In each end of a 100 A busbar length, four copper blades are welded to cores. Something must cover the blades' rear ends from the front, locate them, and keep a pull on the cores off the welds. Datum: x from the joint plane, y backward, z from the centre line, in mm.

- Blades: 2.5 thick at z = ±7.5 and ±22.5, ending at x = 59.5, front edge at y = 0.7.
- Cores: 8.9 over soft insulation, axis at y = 9.55; squeeze each by 0.3 at x = 86.5 and 89.5.
- Behind, the tray's walls, 1.4 thick at z = 0, ±15 and ±29, end at y = 5.
- In front, a strap presses at y = 3.2 from x = 73.5 to 91.5. Its M3 screws are at (86.5, ±31.5), and 7.2 spacers at (79, ±34.5).
- Room: trough 76.4 wide, x up to 91.5; before y = 1.2 only x below 70 and y above -6.
- Up to 500 V between poles; flame-retardant.
- 10,000 a year.

The piece insulates, locates and clamps, so it is one moulding in glass-filled PA6 V0, stiff enough to pass the strap's force to the cores.

Its base is a 1.8 mm plate, which just fills the space between the strap and the tray's walls. Two low ribs a pole stand 0.4 mm proud of its back and press 0.3 mm into each core's insulation.

Four hollow fingers rise to y = -2 over the blades. Their slots are 2.9 mm wide for the 2.5 mm blades and end 0.2 mm behind them, so they also stop the blades from sliding back. Pockets between the fingers keep the walls thin.

Beside each pole, two ribs 1 mm thick reach 4 mm back past the ends of the tray's walls. They stiffen the plate and lengthen the path from pole to pole. The spacers' seats open outward, as the trough's wall is too close for a closed ring.

The model, in CadQuery:

```python
"""Comb. Covers the welds and holds the cores in their grips; its four hollow fingers locate the blades."""

import cadquery as cq

HEIGHT = 92
TOP = HEIGHT / 2
POLE_PITCH = 15
POLES = [k * POLE_PITCH for k in (1.5, 0.5, -0.5, -1.5)]    # N, L1, L2, L3
BETWEEN = [-POLE_PITCH, 0, POLE_PITCH]
SIDES = (1, -1)
DRAFT, GAP = 0.6, 0.2                   # on moulded walls; play between mouldings
CHANNEL_T = 0.8
STEP_Y, TROUGH_Z = 3.2, 39 - CHANNEL_T
BOLT_X = 79
BOLT_Z = 34.5
SPACER_D = 7.2
SPACER_CLEAR = SPACER_D + GAP
STRAP_SCREW = (86.5, 31.5)              # draws the earth strap onto the spacer and the channel's step, at 0.3 N m
M3_CLEAR = 3.4
BLADE_X = (31.5, 59.5)
BLADE_T = 2.5
CORE_D = 8.9
CORE_Y = 9.55                           # its axis in the trough; the core just clears the comb's plate, and only the ribs at GRIPS press on it
LINER_Z = TROUGH_Z - 0.4
TRAY_X = (24.5, 91.3)
SADDLE_T = 1.2
GRIPS = (86.5, 89.5)
GRIP_BITE = 0.3
GRIP_D = CORE_D - 2 * GRIP_BITE
COMB_X, COMB_Y, COMB_T = (49.5, TRAY_X[1]), -2, 1.8
COMB_END, FINGER_W, OUTER_FINGER_END, WING_Z = 69.5, 6.3, 61.5, 32
COMB_POCKETS, FINGER_STEP, FINGER_RAMP = [(48, 55.5), (57.5, 67.5)], 0.8, 2.5
COMB_NECK, COMB_R, POCKET_RIB = (71, 36), 0.5, 1           # from this x on, the comb is only so high
FINGER_CORE = (61.3, 67.7)
SHIELD_X, SHIELD_Z, SHIELD_Y = (50.5, 85), (4.5, 5.5), 9    # ribs on each side of a pole stiffen the comb and lap the tray's walls
FAR = 200                               # for cuts that go right through


def mid(span):
    return (span[0] + span[1]) / 2


def size(span):
    return abs(span[1] - span[0])


def about(centre, width):
    return centre - width / 2, centre + width / 2


def facing(y):
    """The workplane at depth y as seen from the front: x to the right, z up."""
    return cq.Workplane("XZ", origin=(0, y, 0))


def pad(x, y, z, radius=0):
    """A moulded block or pocket that stands on y[0] and narrows by its draft toward y[1]."""
    foot = cq.Sketch().rect(size(x), size(z))
    if radius:
        foot = foot.vertices().fillet(radius)
    plane = cq.Plane(origin=(mid(x), y[0], mid(z)), xDir=(1, 0, 0), normal=(0, y[1] - y[0], 0))
    return cq.Workplane(plane).placeSketch(foot).extrude(size(y), taper=DRAFT)


def block(x, y, z):
    return cq.Workplane("XY", origin=(mid(x), mid(y), mid(z))).box(size(x), size(y), size(z))


def pair(x, z):
    return [(x, side * z) for side in SIDES]


def outline(*half):
    """A rounded polygon that is symmetric about its first axis, from the corners of its upper half, right to left."""
    corners = [*half, *[(u, -v) for u, v in reversed(half)]]
    return cq.Sketch().face(cq.Wire.makePolygon([cq.Vector(u, v, 0) for u, v in corners], close=True)).vertices().fillet(COMB_R)


def finger_rooms():
    """The hollows that the comb's fingers have from behind; the first four take the blades."""
    back, slot = STEP_Y + COMB_T, BLADE_T + 2 * GAP
    return [*[((COMB_X[0] - 1, BLADE_X[1] + GAP), (back, COMB_Y + COMB_T), about(z, slot)) for z in POLES],
            *[(FINGER_CORE, (back, COMB_Y + FINGER_STEP + COMB_T), about(z, slot)) for z in POLES[1:3]]]


back, proud = STEP_Y + COMB_T, (STEP_Y, COMB_Y)
(start, end), (neck_x, neck_z), finger = COMB_X, COMB_NECK, about(POLES[0], FINGER_W)
ramp_foot, frame_z = OUTER_FINGER_END + FINGER_RAMP, finger[0] + COMB_T

# frame, outer fingers and wings
crown = outline((COMB_END, frame_z), (ramp_foot, frame_z), (ramp_foot, finger[1]), (start + COMB_T, finger[1]), (start + COMB_T, WING_Z), (start, WING_Z))
comb = facing(STEP_Y).placeSketch(crown).extrude(size(proud), taper=DRAFT)

for side in SIDES:                                  # the outer fingers end in a ramp
    comb = comb.cut(
        cq.Workplane("XY", origin=(0, 0, side * (frame_z + GAP)))
        .polyline([(OUTER_FINGER_END, COMB_Y), (ramp_foot, COMB_Y), (ramp_foot, STEP_Y)])
        .close()
        .extrude(side * FINGER_W)
    )

for z in BETWEEN:
    for pocket in COMB_POCKETS:
        comb = comb.cut(pad(pocket, proud[::-1], about(z, POLE_PITCH - FINGER_W), COMB_R))
    comb = comb.union(block(COMB_POCKETS[1], (STEP_Y, STEP_Y - POCKET_RIB), about(z, POCKET_RIB)))

for z in POLES[1:3]:                                # the inner fingers step down where the outer ones end
    comb = comb.cut(block((OUTER_FINGER_END, COMB_POCKETS[1][1]), (COMB_Y, COMB_Y + FINGER_STEP), about(z, POLE_PITCH)))

plate = outline((end, neck_z), (neck_x, neck_z), (neck_x, LINER_Z), (start, LINER_Z))
comb = comb.union(facing(back).placeSketch(plate).extrude(COMB_T))

# a seat for each bolt spacer, which opens outward
comb = comb.cut(
    cq.Workplane("XZ")
    .pushPoints(pair(BOLT_X, mid((BOLT_Z, TOP))))
    .slot2D(TOP - BOLT_Z + SPACER_CLEAR, SPACER_CLEAR, 90)
    .extrude(FAR, both=True)
)

for room in finger_rooms():
    comb = comb.cut(pad(*room))

for z in POLES:
    for side in SIDES:
        comb = comb.union(pad(SHIELD_X, (back, SHIELD_Y), about(z + side * mid(SHIELD_Z), size(SHIELD_Z))))
    for x in GRIPS:                                 # the strap's screws press these onto the core
        comb = comb.union(pad(about(x, SADDLE_T), (back, CORE_Y - GRIP_D / 2), about(z, GRIP_D)))

comb = comb.cut(cq.Workplane("XZ").pushPoints(pair(*STRAP_SCREW)).circle(M3_CLEAR / 2).extrude(FAR, both=True))

result = comb
```
